A vacuum chamber's aluminium door is drawn shut by one M6 stainless screw, turned by hand at every loading. The screw's collar must not rub on the aluminium, and this part goes between them.

The door is 12 mm thick there. From its outer face a pocket goes in, 13 mm H7 and 6 mm deep; an 8 mm hole continues to the other side. The screw's shank is 6.6 mm and its collar 11 mm in diameter. The collar has to end up below the door's outer face at least in part; its height on the screw will be set to suit you. Pull at the screw is about 600 N. The door reaches some 260 °C, where no grease lasts. The part must stay with the door when the screw backs away by up to 12 mm. Make 40 a year.

Without grease, stainless on aluminium would gall, so I choose tin bronze, CuSn12, which runs dry against steel at this slow, occasional turning. It is a plain turned ring.

The bore is 7 mm, 0.2 mm clear of the shank all round. Between it and the 11 mm collar lie 57 mm², so 600 N presses with under 11 MPa. On the pocket's floor, inside its chamfer, the ring bears on 67 mm² of aluminium, about 9 MPa.

At 3 mm thick it fills half the pocket and leaves the other half for the collar.

The outside is 13.03 mm, a light press fit, with a 0.4 mm chamfer to lead it in. Aluminium grows more than bronze: at 260 °C the fit loses about 0.017 mm, and a pair at the loose end of its tolerances may let go. With the ring turned to ±0.009 mm, the loosest pair grips by only 0.003 mm when cold, and is 0.014 mm loose when hot. The ring still can't get lost, because the screw passes through it. But with the press fit alone it could slide out of the pocket when the screw backs away by 12 mm, and so it wouldn't surely stay with the door. Once the ring is pressed in, the pocket's rim is therefore staked inward by 0.3 mm at three places, with a punch. A ring that has let go can then slide by 3 mm at most, and the collar pushes it back. The collar has 1 mm of room all round, and passes the staked places with 0.7 mm.

The model, in build123d:

```python
"""Thrust washer. Pressed into the door's pocket: z = 0 lies on the pocket's floor, and z points to the door's outer face.
The pocket's rim is then staked inward by 0.3 at three places, which keeps the washer in when the door is hot."""

from build123d import *

PRESS = 0.03
EAR_POCKET = (13, 6)
THRUST_WASHER = (7, 3)


def outline(*points):
    """A polygon; a third number rounds that corner."""
    with BuildSketch() as sketch:
        Polygon(*[p[:2] for p in points], align=None)
        for u, v, radius in (p for p in points if len(p) == 3):
            fillet(sketch.vertices().sort_by_distance((u, v, 0))[0], radius)
    return sketch.sketch


def turned(*profile, mode=Mode.ADD):
    """Revolves a profile of (diameter, z) about z."""
    revolve(Plane.XZ * outline(*[(d / 2, *rest) for d, *rest in profile]), Axis.Z, mode=mode)


d, (bore, thick) = EAR_POCKET[0] + PRESS, THRUST_WASHER
with BuildPart() as washer:
    turned((bore, 0), (d - 0.8, 0), (d, 0.4), (d, thick), (bore, thick))

result = washer.part
```
